- Robot fish, last tail joint: this arm guides the lower end of the tail fin's mounting block round the joint's axis. Another arm above drives it.
- Datum: the joint's axis; x aft, z up.
- Pivot: a plastic bush on the axis, 8.08 mm outside, to be pressed in, with a 12 mm flange that lies on top of this part at z = -28.
- Block: 10 mm wide, from x = 21 to 43, underside at z = -28, with M3 threads at x = 26 and 36 on the centre line.
- Servo case above: underside at z = -26. A cable gland hangs from it at x = -26, 13 mm across.
- Swing: ±30°.
- Load: up to 28 N sideways, when the fin is held at its root and the servo stalls at 2 N m.
- Flooded, fresh water, 10 to 30 °C.
- Needed: 100 a year.

Bush and block both bear at z = -28, so the arm can be one flat plate. I cut it by laser from 3.04 mm 5052-H32 and anodise it. No bend is needed.

The hub is round, 11 mm in radius about the axis. It keeps the same distance from the cable gland at every angle, and leaves at least 6.5 mm of metal round the bush. The laser's edge is too rough for a press fit, so the 8 mm hole is drilled and reamed.

From the hub the arm tapers to the block's 10 mm at x = 21 and ends in a 5 mm radius behind the second screw. Two 3.4 mm holes match the threads.

The weakest section is at the first screw hole: 28 N × 26 mm = 730 N mm gives about 15 MPa, far below what the alloy bears.

The part in build123d (millimetres):

```python
"""Lower tail arm."""

from build123d import *

PAD_BOTTOM = -28
PAD_TOP = 37.5
SHAFT_SQUARE = 8
BUSH_D = 8
ARM_T = 3.04
HUB_R = 11
HUB_SQUARE = SHAFT_SQUARE - 0.02
BLOCK_X = (21, 43)
BLOCK_W = 10
BLOCK_SCREWS = (26, 36)


def arm_sizes(upper):
    """The height of the arm's face on the block, and the way from the block."""
    return (PAD_TOP, 1) if upper else (PAD_BOTTOM, -1)


def arm_hub(upper):
    """The hole at an arm's axis: a square for the output shaft, or the seat of the bush."""
    with BuildSketch() as hub:
        if upper:
            Rectangle(HUB_SQUARE, HUB_SQUARE)
        else:
            Circle(BUSH_D / 2)
    return hub.sketch


upper = False

z, way = arm_sizes(upper)
with BuildPart() as part:
    with BuildSketch(Plane.XY.offset(z)):
        with BuildLine():
            end, half = BLOCK_SCREWS[-1], BLOCK_W / 2
            ThreePointArc((0, HUB_R), (-HUB_R, 0), (0, -HUB_R))
            Polyline((0, -HUB_R), (BLOCK_X[0], -half), (end, -half))
            ThreePointArc((end, -half), (end + half, 0), (end, half))
            Polyline((end, half), (BLOCK_X[0], half), (0, HUB_R))
        make_face()
        with Locations(*[(x, 0) for x in BLOCK_SCREWS]):
            Circle(1.7, mode=Mode.SUBTRACT)
        add(arm_hub(upper), mode=Mode.SUBTRACT)
    extrude(amount=way * ARM_T)

result = part.part
```
